A robot's waist must be caught at both ends of its swing. Design the block on the table that backs up the two buffers.

Datum: the waist axis and the table top, a 15 mm steel plate. A dog under the turret, 26 mm thick, sweeps round with its middle at 157 mm radius. It should touch a buffer when it stands 42° to either side of the block's middle line. Each buffer is 50 mm wide, 30 high and 70 long on a 4 mm plate, with one M8 screw through its middle, and must be struck square.

The blow is 31 kN. The robot's round base reaches 125 mm from the axis, and the turret passes 35 mm above the table. One per robot, 300 a year. Buffers are renewed after a full blow, so the block must stay true in its place.

The buffers' position gives the shape. Set back from the dog by half its thickness and the buffer's 74 mm, each seat is a flank at 42° to the middle line, with about 55 mm of flat for a 50 mm buffer. Joined up, they make a six-sided block that reaches from 153 to 216 mm along the middle line, cut from 25 mm S235 plate. That leaves 10 mm under the turret.

Screws alone would slip under 31 kN. Two M10 screws only hold the block down; two 12 mm dowels, 82 mm apart, carry the blow. The force passes 8 mm beside their midpoint, so the worse one takes about 18 kN, or 160 MPa in shear. The screw heads sit in 8 mm counterbores and stand 2 mm proud, still clear of the turret.

Each flank has one tapped M8 hole, 16 mm above the table, so the buffer hangs 1 mm clear of the plate and comes off with one screw. Screw and dowel holes are made in one set-up.

CAD program (CadQuery, mm):

```python
"""Stop block. A buffer stands on each of its slanted flanks."""

import math
import cadquery as cq

WAIST_RANGE = 135
OVERRUN = 3  # the buffers stand so far beyond the controller's limits
PITCH = {3: 0.5, 4: 0.7, 5: 0.8, 6: 1, 8: 1.25, 10: 1.5, 12: 1.75, 16: 2}
CLEAR = {3: 3.4, 4: 4.5, 5: 5.5, 6: 6.6, 8: 9, 10: 11, 12: 13.5}
POINT = 0.3  # a drill's point, in diameters


def polar(r, angle, centre=(0, 0)):
    a = math.radians(angle)
    return centre[0] + r * math.cos(a), centre[1] + r * math.sin(a)


def tapped(plane, d, depth):
    """The tool for a blind tapped hole that runs along the plane's x axis."""
    drill = round(d - PITCH[d] + 0.001, 1)  # size of the drill that goes first
    drilled = depth + 3 * PITCH[d]  # depth of that drill's full diameter
    return (
        cq.Workplane(plane)
        .polyline([
            (0, 0),
            (0, d / 2),
            (depth, d / 2),
            (depth, drill / 2),
            (drilled, drill / 2),
            (drilled + POINT * drill, 0),
        ])
        .close()
        .revolve(360, (0, 0), (1, 0))
    )


DOG_R = 157
DOG = (42, 26)
WAIST_BUFFER = (50, 30, 70)
WAIST_BUFFER_PLATE = 4
BLOCK_HIGH, BLOCK_BACK = 25, (216, 50)  # the stop block is drawn about the waist's axis, along x; its outer corner
BLOCK_ANGLE = 180 - WAIST_RANGE - OVERRUN  # of the dog as it meets a buffer
BLOCK_SEAT = [
    polar(
        DOG[1] / 2 + WAIST_BUFFER[2] + WAIST_BUFFER_PLATE,
        BLOCK_ANGLE - 90,
        polar(DOG_R + k * (WAIST_BUFFER[0] / 2 + 4), BLOCK_ANGLE),
    )
    for k in (-1, 0, 1)
]
BLOCK_HOLES = [(168, 0), (200, 0)]
BLOCK_PINS = [(200, -41), (200, 41)]

half = [BLOCK_BACK, BLOCK_SEAT[2], BLOCK_SEAT[0]]
block = (
    cq.Workplane("XY")
    .polyline(half + [(u, -v) for u, v in half[::-1]])
    .close()
    .extrude(BLOCK_HIGH)
    .edges("|Z")
    .fillet(3)
)

block = (
    block.faces(">Z")
    .workplane(origin=(0, 0, BLOCK_HIGH))
    .pushPoints(BLOCK_HOLES)
    .cboreHole(CLEAR[10], 18, 8)
    .faces(">Z")
    .workplane(origin=(0, 0, BLOCK_HIGH))
    .pushPoints(BLOCK_PINS)
    .hole(12)
)

buffer_hole = tapped(
    cq.Plane(
        origin=(*BLOCK_SEAT[1], WAIST_BUFFER[1] / 2 + 1),
        xDir=(*polar(1, BLOCK_ANGLE - 90), 0),
        normal=(0, 0, 1),
    ),
    8,
    14,
)
block = block.cut(buffer_hole).cut(buffer_hole.mirror("XZ"))

result = block
```
